When a breaker terminal is tightened, its live steel cage moves up to 7.2 mm forward across the wire mouth, and a wire could then be pushed in behind it and not be clamped. An insulating cover must travel with the cage, hide its outer end and close the mouth behind it. The cage is 13.6 mm wide and 14.55 mm deep outside; its wire space is 9.6 mm wide and 8.5 mm deep, behind a front 4.05 mm thick and ahead of a 2 mm rear wall. The case leaves 1.2 mm over the cage's end. Measured from the cage's rear face with the terminal open, the rear edge of the 9.3 mm wide mouth lies 1.95 mm in front, and a slot 7.4 mm wide gives 4.85 mm of room behind. Three million are needed each year, for 440 V insulation.

The cover has to insulate, follow the cage and fit a 1.2 mm gap. A flat frame 1 mm thick does this, injection moulded in flame-retardant PA6 because it sits beside live metal.

Its window is 8.5 x 9.6 mm, the same as the cage's wire space, so it takes nothing from the opening. The frame around it covers the cage's edges.

Two lugs, 1.4 mm high, hold the cage's front and rear faces. They stand 14.49 mm apart on a 14.55 mm cage, so they grip lightly and go with it both ways. No snap hooks are needed: the case leaves only 0.2 mm of lift, too little for the lugs to come off.

Behind the frame an apron, 7 mm wide, blocks the mouth but for 1.15 mm on each side. With the cage fully forward, 7.2 - 1.95 = 5.25 mm of mouth lies open behind it. The apron is 4.5 mm long and leaves 0.75 mm of that. It can hardly be longer, because with the terminal open its end is 0.35 mm from the end of its room.

CAD program (CadQuery, mm):

```python
"""Shutter. Covers the cage's outer edge; its apron shuts the mouth behind the cage as this comes forward.

x runs rearward, with the cage's rear face at 11.5; z runs into the cage, whose outer end is at 0.
"""

import cadquery as cq

BEND_R = 1
CAGE_T = 2
CAGE_W = 11.6
CAGE_DEPTH = 10.5
SHUTTER_T, APRON_L, APRON_W = 1, 4.5, 7
CAGE = [(-3.8, 0), (CAGE_W / 2, 0), (CAGE_W / 2, CAGE_DEPTH), (-CAGE_W / 2, CAGE_DEPTH),
        (-CAGE_W / 2, -CAGE_T - 0.05), (4.5, -CAGE_T - 0.05)]


def block(x0, x1, half_width, height):
    """Extrudes a rectangle from x0 to x1, centred across y, from the XY plane."""
    return cq.Workplane("XY").center((x0 + x1) / 2, 0).rect(x1 - x0, 2 * half_width).extrude(height)


front, back, half = CAGE[-1][1] - CAGE_T / 2, CAGE_DEPTH + CAGE_T / 2, APRON_W / 2
outside, inside = (CAGE_W + CAGE_T) / 2, (CAGE_W - CAGE_T) / 2

window = block(CAGE_T / 2, back - CAGE_T, inside, -SHUTTER_T).edges("|Z").fillet(BEND_R)
frame = (
    block(front - SHUTTER_T, back, outside, -SHUTTER_T)
    .edges("|Z").fillet(BEND_R)
    .cut(window)
    .union(block(back, back + APRON_L, half, -SHUTTER_T))
)

# lugs take it along with the cage, and the case keeps it on
result = (
    frame
    .union(block(front - 0.8, front + 0.03, half, 1.4))
    .union(block(back - 0.03, back + 0.8, half, 1.4))
)
```
